Two coil springs in a pipette's handle need a removable floor, which is also the plunger's final stop. Heights are from the shoulder in the housing against which this floor is tightened.

- The housing has an M14 × 1 internal thread from the shoulder to 5 mm below it, open downward. The next part begins 5.4 mm below.
- Above the shoulder the bore is 12.8 mm.
- A return spring, 5.6 mm outside and 4.9 inside, presses with 1.1 N; an outer one, 11.3 mm outside, with 12 N.
- A steel sleeve lands on the floor at the end of each full press, on a ring from 6.4 to 8.2 mm diameter. All forces together reach 35 N.
- The plunger's foot, up to 3.5 mm thick here, slides through the middle.
- It is fitted and removed from below with a hand tool.
- Steam at 121 °C. Make 5,000 a year.

The piece is a threaded disc, 5 mm thick, so it uses the whole length of the housing's thread. At 35 N the thread is hardly loaded: over half of a 13 mm cylinder 5 mm long, the shear is 0.3 MPa. That allows a moulded thread instead of a turned metal one. PEI stays stiff in the autoclave.

A hexagon socket, 8.2 mm across flats and 3 mm deep, opens downward for a hexagonal tool, which must be hollow because the plunger's foot stands in the socket. The core that forms it also unscrews the part from its mould. The socket leaves a floor 2 mm thick. The steel sleeve lands close to the socket's wall, so the floor is loaded near its edge and bends little.

The 3.8 mm hole clears the plunger's foot by 0.15 mm all round and leaves a full seat for the inner spring, whose inside is 4.9 mm.

CAD program (CadQuery, mm):

```python
"""Spring retainer. Z = 0 is its lower face, where the socket opens; its top, at Z = 5, meets the housing's shoulder."""

import cadquery as cq

DRAFT = 0.6
RETAINER_D = 14
RETAINER_H = 5

pocket = (
    cq.Workplane("XY")
    .polygon(6, 8.2, circumscribed=True)
    .extrude(RETAINER_H - 2, taper=DRAFT)
    .rotate((0, 0, 0), (0, 0, 1), 30)
)

retainer = (
    cq.Workplane("XY")
    .circle(RETAINER_D / 2)
    .extrude(RETAINER_H)
    .cut(pocket)
    .faces(">Z")
    .workplane(origin=(0, 0, RETAINER_H))
    .hole(2 * 1.9)
)

result = retainer
```
